- First gear of a driverless truck's traction drive, on the motor's shaft, in oil.
- Datum: the motor's axis and the shaft's 21 mm shoulder.
- Shaft: 15 mm, with a 5 x 5 x 18 mm parallel key. A circlip groove starts 24.1 mm from the shoulder.
- Drives a wheel with 72 teeth, normal module 2, 12° left-hand helix, 22 mm wide, from 2 to 24 mm from the shoulder, teeth thinned by 0.1 mm; centre distance 92.0 mm. Ratio 4:1.
- Torque: 4.8 Nm rated, 14.4 Nm peak, both ways; a 12 Nm holding brake acts on the same shaft. Speed: 3,000 rpm.
- Goes in with the motor through an 80 mm hole.
- 150 a year.

A 4:1 ratio to 72 teeth means 18, with a right-hand helix of 12° to match the wheel. The pitch diameter is 36.8 mm and the tip 40.8, which passes the 80 mm hole easily.

At peak, 14.4 Nm makes 783 N at the teeth, about 57 MPa of bending over the 22 mm they share. Strength is no issue; wear at 3,000 rpm is, since each of these teeth meets four times as often as the wheel's. So it is 16MnCr5, turned, hobbed, broached, then case-hardened and ground.

The width is 24 mm. It fills the seat between shoulder and circlip with 0.1 mm to spare and overlaps the wheel by 2 mm. The keyway leaves 6 mm of metal under the tooth roots, so the pinion can sit on the shaft as a separate gear. Its teeth are thinned by 0.1 mm as well, for 0.2 mm of backlash. Both ends of the bore are chamfered.

CAD program (FreeCAD, mm):

```python
"""Motor pinion. z is the motor's axis; the circlip's end is z = 0, and the end at z = 24 meets the shaft's shoulder."""

import math
import FreeCAD as App
import Part
from FreeCAD import Vector

KEY = (5, 5, 3)  # DIN 6885: width, height, depth in the shaft
UP = Vector(0, 0, 1)
GEAR_MODULE, HELIX, PINION_TEETH, GEAR_PLAY = 2, 12, 18, 0.1
PINION_W, MOTOR_SHAFT = 24, 15


def keyway(bore, z0, z1):
    """In a hub, toward +x."""
    width, height, sunk = KEY
    return Part.makeBox(bore / 2 + height - sunk + 0.3, width, z1 - z0, Vector(0, -width / 2, z0))


def gear_outline(module, teeth, play, helix):
    """Involute teeth of 20 degrees, one of them centred on +x; the module is the hob's."""
    slant = math.cos(math.radians(helix))
    pitch_r, pressure = module * teeth / slant / 2, math.atan(math.tan(math.radians(20)) / slant)
    base, tip, root = pitch_r * math.cos(pressure), pitch_r + module, pitch_r - 1.25 * module

    def involute(a):
        return math.tan(a) - a

    def half(r):
        return math.pi / teeth / 2 - play / pitch_r / 2 + involute(pressure) - involute(math.acos(min(base / r, 1)))

    def polar(r, a):
        return Vector(r * math.cos(a), r * math.sin(a), 0)

    def flank(points):
        curve = Part.BSplineCurve()
        curve.interpolate(points)
        return curve.toShape()

    radii = [max(base, root) + (tip - max(base, root)) * f for f in (0, 0.1, 0.3, 0.6, 1)]
    edges = []
    for k in range(teeth):
        a, b = 2 * math.pi * k / teeth, 2 * math.pi * (k + 1) / teeth
        if root < base:
            edges.append(Part.makeLine(polar(root, a - half(root)), polar(base, a - half(base))))
        edges.append(flank([polar(r, a - half(r)) for r in radii]))
        edges.append(Part.Arc(polar(tip, a - half(tip)), polar(tip, a), polar(tip, a + half(tip))).toShape())
        edges.append(flank([polar(r, a + half(r)) for r in reversed(radii)]))
        if root < base:
            edges.append(Part.makeLine(polar(base, a + half(base)), polar(root, a + half(root))))
        edges.append(Part.Arc(polar(root, a + half(root)), polar(root, (a + b) / 2), polar(root, b - half(root))).toShape())
    return Part.Wire(edges)


def pitch_diameter(module, teeth, helix):
    return module * teeth / math.cos(math.radians(helix))


def gear_teeth(module, teeth, play, width, helix):
    lead = math.pi * pitch_diameter(module, teeth, helix) / math.tan(math.radians(helix))
    sweep = Part.BRepOffsetAPI.MakePipeShell(Part.Wire([Part.makeLine(Vector(0, 0, 0), UP * width)]))
    sweep.setAuxiliarySpine(Part.Wire(Part.makeHelix(lead, width, 1).Edges), True, 0)
    sweep.add(gear_outline(module, teeth, play, helix))
    sweep.build()
    sweep.makeSolid()
    return sweep.shape()


def gear(module, teeth, bore, width, play, helix):
    corners = ((0, 0), (bore + 1, 0), (bore, 0.5), (bore, width - 0.5), (bore + 1, width), (0, width), (0, 0))
    section = Part.Face(Part.makePolygon([Vector(d / 2, 0, z) for d, z in corners]))
    hole = section.revolve(Vector(0, 0, 0), UP, 360)
    return gear_teeth(module, teeth, play, width, helix).cut(hole).cut(keyway(bore, 0, width))


result = gear(module=GEAR_MODULE, teeth=PINION_TEETH, bore=MOTOR_SHAFT, width=PINION_W, play=GEAR_PLAY, helix=HELIX)
Part.show(result)
```
